Design the hinge end of a drone's folding arm. It grips a carbon tube 50 mm in diameter with a 1 mm wall, and swings between fork cheeks that stand 59.4 mm apart when bolted up.

Origin on the tube's axis at your inner end, x outward, z along the hinge pin.
- Hinge pin: 8 mm at (8, -33), in two bushes 10 mm across and 10 long, with 1 mm flanges.
- Lock pin: 6 mm at (12, 31). A hook 6 mm thick catches it at z = 0.
- Stops: on your end face x = 0 at y = 35 when open, and on a face y = -41 at x = 26 when folded.
- Spring pins: an M6 body at (20.5, 34.5) blocks the hook; a 4 mm pin enters at (24, -33) when folded.

The rotor, at x = 480, lifts 240 N along a line up to 12° off z, toward folding, and its motor reacts with 8.5 N m about that line. The tube must be set upright to the rotor: for that it has a 4.2 mm hole in its upper wall at x = 40, in line with z. The piece is fitted either way up. Outdoors, in spray. We need 4,000 a year.

Nearly everything here runs along the tube, so I saw the sleeve from a hollow 6061-T6 extrusion, 55 mm long. An eight-sided ring holds the tube; it is 2.5 mm thick against the knuckle's hollow, 2.4 mm at the two slanting faces beside the rib, and 1.9 mm under the recesses in them. A hollow knuckle takes the hinge and a rib opposite takes the lock.

Lift puts 240 N x 472 mm over bush middles 47 mm apart: 2.4 kN each, or 30 MPa. The knuckle's faces are milled to 57.2 mm, which with both flanges leaves 0.2 mm between the cheeks.

An 8 mm slit splits the rib into two ears and gives the hook 1 mm each side. The slit can't close, so two M5 screws are held to 1 N m, about 1 kN each, to spare ring and tube. The leaning lift and the motor put (240 x 0.472 x sin 12° + 8.5)/0.064 = 500 N on the lock pin, which both ears share.

Holes for the spring pins and an M4 clocking screw are in both faces, since the sleeve is fitted either way up.

I have the machined sleeve anodised black and sealed all over, 15 µm thick and in the bore too, before bushes and lock pin are pressed in. The tube would scrape paint off the bore as it goes in, and bare aluminium corrodes against carbon in spray. The sizes drawn hold after anodising.

CAD program (FreeCAD, mm):

```python
"""Arm sleeve. Sizes hold after anodising, which covers the bore too."""

import FreeCAD as App
import Part
from FreeCAD import Vector

SIDES = (1, -1)
TUBE_D = 50
CLOCK_Z = 29
SLEEVE_CLOCK_X = 40
SLEEVE_L, SLEEVE_H, SLEEVE_BACK, SLEEVE_EAR, SLEEVE_WALL, EAR_H, SLIT = 55, 57.2, 41, 40, 2.5, 24, 8
KNUCKLE_L, KNUCKLE_SKIM, KNUCKLE_STEP = 31, 0.4, (-22, 17, 5)  # its faces are milled for the bushes, and beyond the stow catch it is milled away: y and z of the step, corner radius
RECESS_D, RECESS, RECESS_AT = 10, (24, 46, 0.7), 0.36  # the oblong recess in each slanting face beside the rib: x of the middles of its round ends, depth, and its place down the face
FOLD_PIN = (8, -33)
BUSH_D = 10
BUSH_L = 10
LOCK_PIN = (12, 31)
LOCK_D = 6
SAFETY_AT, STOW_REACH = (20.5, 34.5), 16  # the catches that hold the shut lever and the folded arm
CATCH_HOLE = 4.3
SLEEVE_SCREWS = [(35, 31), (48, 31)]
Z = Vector(0, 0, 1)
PITCH = {3: 0.5, 4: 0.7, 5: 0.8, 6: 1, 8: 1.25, 10: 1.5, 12: 1.75}


def brick(x0, x1, y0, y1, z0, z1):
    return Part.makeBox(abs(x1 - x0), abs(y1 - y0), abs(z1 - z0), Vector(min(x0, x1), min(y0, y1), min(z0, z1)))


def turned(profile):
    """A solid of revolution about z from its half section (radius, z)."""
    points = [Vector(r, 0, z) for r, z in profile]
    return Part.Face(Part.makePolygon(points + points[:1])).revolve(Vector(0, 0, 0), Z, 360)


def drilled(at, along, d, depth, tap=0, thread=0):
    """What a drilled or tapped hole takes away, with the drill's point."""
    r, lead = d / 2, 1
    mouth = [(tap / 2, -lead), (tap / 2, thread), (r, thread)] if tap else [(r, -lead)]
    cut = turned([(0, -lead), *mouth, (r, depth), (0, depth + 0.6 * r)])
    cut.Placement = App.Placement(Vector(*at), App.Rotation(Z, along))
    return cut


def tapped(at, along, size, thread, depth):
    return drilled(at, along, round(size - PITCH[size], 1), depth, size, thread)


def tapped_through(at, along, size, thickness):
    return tapped(at, along, size, thickness + 2 * PITCH[size], thickness + 4 * PITCH[size])


SLEEVE_FLAT = TUBE_D / 2 + SLEEVE_WALL
SLEEVE_SLANT = [(11.5, SLEEVE_FLAT), (26.5, EAR_H / 2)]


def sleeve_extrusion():
    """The extrusion, in y and z: an eight-sided ring with a hollow knuckle on one side and a rib for the ears on the other."""
    top, flat, short = SLEEVE_H / 2 + KNUCKLE_SKIM, SLEEVE_FLAT, SLEEVE_SLANT[0][0]
    half = [(-SLEEVE_BACK, top - 2), (-SLEEVE_BACK + 2, top), (-26, top), (-22, 21.5), (-18, 21.5), (-short, flat), (-5.5, flat), (-4, CLOCK_Z), (4, CLOCK_Z), (5.5, flat),
            *SLEEVE_SLANT, (SLEEVE_EAR - 1, EAR_H / 2), (SLEEVE_EAR, EAR_H / 2 - 1)]

    # drawn flat in XY and extruded up, then stood along x
    hollow_x, hollow_y = SLEEVE_WALL - SLEEVE_BACK, top - BUSH_L - 1
    hollow = brick(hollow_x, hollow_x + 20, -hollow_y, hollow_y, 0, SLEEVE_L)
    hollow = hollow.cut(Part.makeCylinder(flat, SLEEVE_L))
    hollow = hollow.makeFillet(1, [e for e in hollow.Edges if abs(e.Length - SLEEVE_L) < 1e-6])

    outline = [Vector(y, z, 0) for y, z in half + [(y, -z) for y, z in reversed(half)]]
    body = Part.Face(Part.makePolygon(outline + outline[:1])).extrude(Z * SLEEVE_L)
    body = body.cut(Part.makeCylinder(TUBE_D / 2, SLEEVE_L)).cut(hollow)
    return body.transformed(App.Placement(Vector(0, 0, 0), App.Rotation(Vector(1, 1, 1), 120)).toMatrix())


def sleeve_holes():
    """The holes for the catches and the clocking screw are in both faces, as the sleeve is fitted either way up."""
    ear = (EAR_H - SLIT) / 2
    holes = [drilled((*FOLD_PIN, SLEEVE_H / 2), -Z, BUSH_D, SLEEVE_H + 2),
             drilled((*LOCK_PIN, EAR_H / 2), -Z, LOCK_D, EAR_H + 2)]
    for s in SIDES:
        holes.append(tapped((*SAFETY_AT, s * EAR_H / 2), Z * -s, 6, ear + 2, ear + 4))
        holes.append(tapped_through((SLEEVE_CLOCK_X, 0, s * CLOCK_Z), Z * -s, 4, CLOCK_Z - TUBE_D / 2))
        holes.append(drilled((FOLD_PIN[0] + STOW_REACH, FOLD_PIN[1], s * SLEEVE_H / 2), Z * -s, CATCH_HOLE, BUSH_L + 3))
    for at in SLEEVE_SCREWS:
        holes.append(drilled((*at, EAR_H / 2), -Z, 5.5, ear + 2))
        holes.append(tapped_through((*at, -EAR_H / 2), Z, 5, ear))
    return holes


def recess_middle():
    """y and z of the centre of the round that hollows the upper recess."""
    top, foot = (Vector(y, z, 0) for y, z in SLEEVE_SLANT)
    middle = top + (foot - top) * RECESS_AT + Z.cross(foot - top).normalize() * (RECESS_D / 2 - RECESS[2])
    return middle.x, middle.y


def make_recess():
    """A round-ended bar along x."""
    (x0, x1), r = RECESS[:2], RECESS_D / 2
    c = r * 0.5 ** 0.5
    start, end = Vector(x0 - r, 0, 0), Vector(x1 + r, 0, 0)
    a, b = Vector(x0, r, 0), Vector(x1, r, 0)
    wire = Part.Wire([
        Part.Arc(start, Vector(x0 - c, c, 0), a).toShape(),
        Part.LineSegment(a, b).toShape(),
        Part.Arc(b, Vector(x1 + c, c, 0), end).toShape(),
        Part.LineSegment(end, start).toShape(),
    ])
    return Part.Face(wire).revolve(Vector(0, 0, 0), Vector(1, 0, 0), 360)


def make_arm_sleeve():
    (step_y, step_z, corner), (y, z) = KNUCKLE_STEP, recess_middle()
    recess = make_recess()
    sleeve = sleeve_extrusion()
    sleeve = sleeve.cut(brick(0, SLEEVE_L, 0, SLEEVE_EAR, -SLIT / 2, SLIT / 2))
    for s in SIDES:
        sleeve = sleeve.cut(brick(0, SLEEVE_L, -SLEEVE_BACK, step_y, s * SLEEVE_H / 2, s * SLEEVE_H))
    sleeve = sleeve.cut(brick(KNUCKLE_L, SLEEVE_L, -SLEEVE_BACK, -SLEEVE_FLAT - 0.5, -SLEEVE_H, SLEEVE_H))
    for s in SIDES:
        step = brick(KNUCKLE_L, KNUCKLE_L + SLEEVE_L, step_y - SLEEVE_BACK, step_y, s * step_z, s * (step_z + SLEEVE_H))
        step = step.makeFillet(corner, [e for e in step.Edges if abs(e.Length - SLEEVE_BACK) < 1e-6])
        sleeve = sleeve.cut(step)
    sleeve = sleeve.removeSplitter()
    for s in SIDES:
        sleeve = sleeve.cut(recess.translated(Vector(0, y, s * z)))
    for hole in sleeve_holes():
        sleeve = sleeve.cut(hole)
    return sleeve.removeSplitter()


result = make_arm_sleeve()
Part.show(result)
```
